A spraying drone's 15 L tank hangs below its frame. Datum: middle of the top face, x right, y to the tail, mm.
- Hangers bear on the top at (±143,±112). M5 bolts come up into them from below, each through a washer 25 across, which carries the tank, and a spacer 8 across and 20 long.
- Battery, 165 × 230, 4.8 kg, lies on four strips, 26 × 300, at x = ±26.5 and ±79.5, centred on y = −44.
- Filler spigot 70 at (0,168); outlet spigot 24 at (0,−75), lowest.
- M4 threads on top: strap loops (±108,45) (±108,87), 100 N each.
- M4 threads below, on one level: pump (±29,74) (±29,126), meter (0,−187) (0,−149), tee (0,175), radar (±26,−203).
- Legs, 20 across, pass (±177,±112) and slope outward by 20°.
- Folded, the four arms' tubes, 40 across, pass (±226,−226) and (±202,202) at the level of the top and lie against the tank's corners, leaning in by 17° at the nose and 28° at the tail.
- Ground lies 320 below; the outlet's fittings take 110.
- Liquid and battery: 200 N, at up to 1.8 g.
- Farm chemicals, sun. 200 a year.

A closed vessel of this size at 200 a year points to rotational moulding: the tool is cheap, and HDPE resists the chemicals. The wall is 3 mm.

The body is 97 mm deep. A broad keel goes down to 122 mm and gives the pump and its neighbours one flat level. A sloping sump reaches 146 mm, so the last liquid finds the outlet and 64 mm stay free under the fittings. The tank has room for 15.8 L. Its sides draw in to about x = 163 where the legs pass.

At each hanger a niche from below leaves an ear 20 mm deep, and the bolt goes through it. The ear's hole is 12 mm, because a moulding this large varies.

Threads cannot be moulded well here, so brass inserts screw into blind pockets, 5.5 mm wide and 12 mm deep. The wall closes round each, and none can leak. Two further pockets lie near the nose.

The strips get shallow seats. Filler and outlet are opened with hole saws afterwards.

The model, in CadQuery:

```python
"""Tank."""

import math
import cadquery as cq

LEG_Y = 112
HANGER_SCREW_X = 143
PUMP_Y = 100
METER_Y = -168
MAIN_TEE_Y = 175
PUMP_SCREWS = [(x, PUMP_Y + y) for x in (-29, 29) for y in (-26, 26)]
METER_SCREWS = [(0, METER_Y + y) for y in (-19, 19)]
RADAR_Y = -203
RADAR_SCREWS = [(x, RADAR_Y) for x in (-26, 26)]
KEEL_SCREWS = [*PUMP_SCREWS, *METER_SCREWS, (0, MAIN_TEE_Y), *RADAR_SCREWS]
TANK_SCREWS = [(x, y) for x in (HANGER_SCREW_X, -HANGER_SCREW_X) for y in (-LEG_Y, LEG_Y)]
TANK_WALL = 3
TANK_EDGE = 13
TANK_PARTING, TANK_DEPTH, TANK_TAPER = 45, 97, 0.95
TANK_PLAN = [(174, -235, 32), (204, -188, 32), (163, -130, 10), (163, -98, 10), (192, -78, 22), (192, 10, 40), (163, 85, 20), (160, 160, 40), (85, 238, 40)]
KEEL_DEPTH, KEEL_EDGE, KEEL_ROOT = 122, 8, 85
KEEL_FLOOR = [(42, -220, 20), (110, -175, 30), (110, 160, 30), (50, 200, 20)]
KEEL_TOP = [(97, -225, 20), (148, -190, 30), (148, 160, 30), (88, 225, 20)]  # where it runs into the tank, at its root
SUMP_DEPTH, SUMP_D, SUMP_Y, HOPPER_W, HOPPER_L = 146, 56, -75, 284, 230
NECK_Y = 168
FILLER_HOLE, OUTLET_HOLE = 70, 24
STRIP_W = 26
STRIP_L = 300
STRIP_PITCH = 53
STRIP_Y = -44
STRIP_SEAT, GROOVE_W, GROOVE_DEPTH = 2.5, 12, 2
TRAY_W, TRAY_L, TRAY_Y, TRAY_DEPTH = 198, 326, -50, 1  # the step round the battery's seat
STRIPS = [(n * STRIP_PITCH, STRIP_Y) for n in (-1.5, -0.5, 0.5, 1.5)]
INSERT_PILOT = 5.5
INSERT_DEPTH = 12
TANK_EAR = 20
EAR_HOLE = 12
NICHE_R = 18
NICHE_DRAFT = 3
SEAT_INSERTS = [(-75, -205), (75, -205)]
KEEPERS = [(x, 66) for x in (108, -108)]
KEEPER_SPAN = 42
KEEPER_SCREWS = [(x, y + way * KEEPER_SPAN / 2) for x, y in KEEPERS for way in (-1, 1)]


def rounded(points, radii):
    """A polygon whose corners have these radii."""
    radii = radii if isinstance(radii, (list, tuple)) else [radii] * len(points)
    corners = []
    for i, radius in enumerate(radii):
        a, p, b = (cq.Vector(*points[(i + j) % len(points)]) for j in (-1, 0, 1))
        u, v = (a - p).normalized(), (b - p).normalized()
        half = math.acos(u.dot(v)) / 2
        reach = radius / math.tan(half)
        corners.append((p + u * reach, p + (u + v).normalized() * (radius / math.sin(half) - radius), p + v * reach))
    edges = []
    for (start, middle, end), (following, _, _) in zip(corners, corners[1:] + corners[:1]):
        if (start - end).Length > 1e-6:
            edges.append(cq.Edge.makeThreePointArc(start, middle, end))
        if (end - following).Length > 1e-6:
            edges.append(cq.Edge.makeLine(end, following))
    return cq.Wire.assembleEdges(edges)


def inset(points, radii, by):
    """The counter-clockwise rounded polygon, moved inward."""
    moved, changed = [], []
    for i, radius in enumerate(radii):
        a, p, b = (cq.Vector(*points[(i + j) % len(points)]) for j in (-1, 0, 1))
        u, v = (p - a).normalized(), (b - p).normalized()
        m, n = cq.Vector(-u.y, u.x), cq.Vector(-v.y, v.x)
        q = p + (m + n) * (by / (1 + m.dot(n)))
        moved.append((q.x, q.y))
        changed.append(radius - by if u.cross(v).z > 0 else radius + by)
    return rounded(moved, changed)


def both_sides(half):
    """Rows (x, y, radius) of the right half, front to back, as the points and radii of the whole."""
    rows = [*half, *((-x, y, r) for x, y, r in reversed(half))]
    return [r[:2] for r in rows], [r[2] for r in rows]


def slab(width, length, radius):
    return rounded(corners(width / 2, length / 2), radius)


def corners(x, y):
    return [(x, -y), (x, y), (-x, y), (-x, -y)]


def at_z(z, wire, y=0):
    return wire.moved(cq.Location((0, y, z)))


def tan(degrees):
    return math.tan(math.radians(degrees))


def lofted(wires):
    return cq.Workplane(obj=cq.Solid.makeLoft(wires, True))


def copies(part, places):
    """The part at each of these points or locations."""
    return cq.Workplane("XY").pushPoints(places).eachpoint(lambda loc: part.val().moved(loc))


def tank_block(rows, radius):
    """A drafted block through rows (z, width, length, y of its middle)."""
    return lofted([at_z(z, slab(width, length, radius), y) for z, width, length, y in rows])


def tank_niches(wall=0):
    """Open below and to the side, each leaves an ear of the tank that a bolt passes through."""
    top, low, reach = wall - TANK_EAR, -KEEL_DEPTH - 5, 50
    halves = [(z, NICHE_R + wall + (top - z) * tan(NICHE_DRAFT)) for z in (low, top)]
    niche = tank_block([(z, 2 * (reach + half), 2 * half, 0) for z, half in halves], NICHE_R - 4 + wall)
    niche = niche.faces(">Z").edges().fillet(3 + wall)
    return copies(niche, [(x + math.copysign(reach, x), y) for x, y in TANK_SCREWS])


def tank_body(wall=0):
    """The tank's outside, or with a wall the room in it. Its top face is z = 0."""
    plan, low_plan = both_sides(TANK_PLAN), both_sides([(x * TANK_TAPER, y * 0.99, r) for x, y, r in TANK_PLAN])
    shell = (
        lofted([at_z(-wall, inset(*plan, wall + 2)), at_z(-TANK_PARTING, inset(*plan, wall)), at_z(wall - TANK_DEPTH, inset(*low_plan, wall * 0.8))])
        .faces(">Z").edges().fillet(TANK_EDGE - wall)
        .faces("<Z").edges().fillet(TANK_EDGE - wall)
    )
    floor, sump = wall - KEEL_DEPTH, wall - SUMP_DEPTH
    keel = (
        lofted([at_z(floor, inset(*both_sides(KEEL_FLOOR), 0.7 * wall)), at_z(-KEEL_ROOT, inset(*both_sides(KEEL_TOP), 1.4 * wall))])
        .faces("<Z").edges().fillet(KEEL_EDGE - wall)
    )
    hopper = tank_block([(sump, SUMP_D - 0.6 * wall, SUMP_D - 0.6 * wall, SUMP_Y), (wall + 6 - TANK_DEPTH, HOPPER_W - 0.6 * wall, HOPPER_L - 0.6 * wall, SUMP_Y)], 20)
    groove = tank_block([(-GROOVE_DEPTH - wall, GROOVE_W - 4 + wall, STRIP_L - 4 + wall, STRIP_Y), (1 - wall, GROOVE_W + 2 + wall, STRIP_L + 2 + wall, STRIP_Y)], 3 + wall / 2)
    seat = tank_block([(z, STRIP_W + flare * wall, STRIP_L + flare * wall, 0) for z, flare in ((-STRIP_SEAT - wall, 1.35), (1 - wall, 3))], 2 + wall)
    tray = tank_block([(z, TRAY_W + flare + wall, TRAY_L + flare + wall, TRAY_Y) for z, flare in ((-TRAY_DEPTH - wall, 0), (1 - wall, 6))], 6 + wall / 2)
    pocket = turned([(0, 0.5), (0, -INSERT_DEPTH - wall), (INSERT_PILOT / 2 + wall, -INSERT_DEPTH - wall), (INSERT_PILOT / 2 + 1.15 * wall, 0.5)], [0, 0, wall, 0])
    hole = turned([(0, 1), (0, -TANK_EAR - 1), (EAR_HOLE / 2 + wall, -TANK_EAR - 1), (EAR_HOLE / 2 + wall + 0.4, 1)])
    return (
        shell.union(keel.add(hopper))
        .cut(tray)
        .cut(copies(groove, [(x, 0) for x in (-STRIP_PITCH, 0, STRIP_PITCH)]))
        .cut(copies(seat, STRIPS))
        .cut(copies(pocket, tank_inserts()))  # the wall closes round each pocket, so that no liquid reaches an insert
        .cut(tank_niches(wall))
        .cut(copies(hole, TANK_SCREWS))
    )


def tank_inserts():
    """Where the brass inserts stand."""
    return [
        *(cq.Location((x, y, -TRAY_DEPTH)) for x, y in SEAT_INSERTS),
        *(cq.Location((x, y, 0)) for x, y in KEEPER_SCREWS),
        *(cq.Location((x, y, -KEEL_DEPTH), (1, 0, 0), 180) for x, y in KEEL_SCREWS),
    ]


def turned(points, radii=0):
    """A piece that is turned about z, from its half section (radius, z)."""
    section = rounded(points, radii).moved(cq.Plane.named("XZ").location)
    return cq.Workplane("XZ").add(section).toPending().revolve(360, (0, 0, 0), (0, 1, 0))


outside, inside = tank_body(), tank_body(TANK_WALL)
result = (
    outside.cut(inside)
    .cut(cq.Workplane("XY", origin=(0, NECK_Y, 0)).cylinder(12, FILLER_HOLE / 2))
    .cut(cq.Workplane("XY", origin=(0, SUMP_Y, -SUMP_DEPTH)).cylinder(12, OUTLET_HOLE / 2))
)
```
